The camera plate of a drone hangs from two rails and is shifted by hand to balance the aircraft. One of these parts grips each rail and carries one side of the plate.

- Rail: plain aluminium tube, 10 mm outside. This is the datum.
- Plate: 2.5 mm thick, top face 8 mm below the rail's axis. One M3 x 25 bolt, 9 mm outboard of the axis, comes down from above with a 4 mm lock nut beneath. A round 17 mm window in the plate is centred 9 mm inboard of the axis.
- Load: half of a 15 N camera, hanging or, in a steep dive, along the rail.
- Loosened, it slides freely. Tightened, it holds without marking a fixed position.
- Tightening is done from above, between the rails.
- At most 12 mm long along the rail, to leave travel.
- 6,000 a year.

A slit ring does both jobs: it slides when slack and grips anywhere when pinched. The bore is 10.15 mm on a 10 mm rail, and a 1.8 mm slit on the inner side gives it room to close. An M2.5 x 12 screw, 9 mm from the axis, pulls two ears together against a 2.75 mm lock nut under the lower one; a 5 mm spanner keeps the nut from turning. The screw ends 8 mm below the axis, level with the plate's top face, and sinks into the plate's window as the ears close. To hold 7.5 N along the rail with friction of 0.2, the ring must press with only about 19 N on each half.

On the outer side a 7 mm post carries the plate's bolt. It runs from 8 mm below the axis to 8 mm above. The bolt then clamps 16 + 2.5 mm, and 25 mm of length fills the nut with 2.5 mm to spare. About 2.3 mm of wall stays between bolt hole and bore.

The ring is 15 mm across and 8 mm long, inside the 12 mm allowed. I mould it in PA6-GF30 along the rail's axis; slides form the screw holes.

The model, in FreeCAD:

```python
"""Payload clamp. Origin on the rail's axis: the post for the plate at +x, the slit and its pinch screw at -x."""

import math

import FreeCAD as App
import Part
from FreeCAD import Vector

M3_HOLE, M25_HOLE = 3.2, 2.7
DRAFT = 1
LEAD_IN = 0.3
CLAMP_D, CLAMP_W, CLAMP_SCREW, CLAMP_BOSS_D = 15, 8, 9, 7
CLAMP_FOOT, CLAMP_TOP, CLAMP_EAR, CLAMP_EAR_W = 8, 8, 4, 6
CLAMP_BORE, CLAMP_SLIT = 10.15, 1.8


def turned(points):
    """The solid turned about the rail's axis from a profile of (x, y) points."""
    profile = [Vector(x, y, 0) for x, y in points]
    face = Part.Face(Part.makePolygon(profile + profile[:1]))
    return face.revolve(Vector(0, 0, 0), Vector(0, 1, 0), 360)


half_w = CLAMP_W / 2

# The profiles lie at -x, so that the seams fall in the slit
rim_r = CLAMP_D / 2 - half_w * math.tan(math.radians(DRAFT))
ring = turned([(0, -half_w), (-rim_r, -half_w), (-CLAMP_D / 2, 0), (-rim_r, half_w), (0, half_w)])

boss = Part.makeCylinder(CLAMP_BOSS_D / 2, CLAMP_FOOT + CLAMP_TOP, Vector(CLAMP_SCREW, 0, -CLAMP_FOOT))

# The ear's square end is buried in the ring
ear_r = CLAMP_EAR_W / 2
ear_end = CLAMP_SCREW - CLAMP_D
a = Vector(ear_end, ear_r, -CLAMP_EAR)
b = Vector(-CLAMP_SCREW, ear_r, -CLAMP_EAR)
tip = Vector(-CLAMP_SCREW - ear_r, 0, -CLAMP_EAR)
c = Vector(-CLAMP_SCREW, -ear_r, -CLAMP_EAR)
d = Vector(ear_end, -ear_r, -CLAMP_EAR)
outline = Part.Wire([
    Part.LineSegment(a, b).toShape(),
    Part.Arc(b, tip, c).toShape(),
    Part.LineSegment(c, d).toShape(),
    Part.LineSegment(d, a).toShape(),
])
ear = Part.Face(outline).extrude(Vector(0, 0, 2 * CLAMP_EAR))

clamp = ring.fuse(boss).fuse(ear).removeSplitter()

# Bore with a lead-in at both ends
bore_r = CLAMP_BORE / 2
bore = turned([
    (0, -half_w),
    (-bore_r - LEAD_IN, -half_w),
    (-bore_r, -half_w + LEAD_IN),
    (-bore_r, half_w - LEAD_IN),
    (-bore_r - LEAD_IN, half_w),
    (0, half_w),
])
clamp = clamp.cut(bore)

slit = Part.makeBox(CLAMP_D, CLAMP_W, CLAMP_SLIT, Vector(-CLAMP_D, -half_w, -CLAMP_SLIT / 2))
clamp = clamp.cut(slit)

post_hole = Part.makeCylinder(M3_HOLE / 2, CLAMP_FOOT + CLAMP_TOP, Vector(CLAMP_SCREW, 0, -CLAMP_FOOT))
pinch_hole = Part.makeCylinder(M25_HOLE / 2, 2 * CLAMP_EAR, Vector(-CLAMP_SCREW, 0, -CLAMP_EAR))
clamp = clamp.cut(post_hole).cut(pinch_hole)

result = clamp.removeSplitter()
Part.show(result)
```
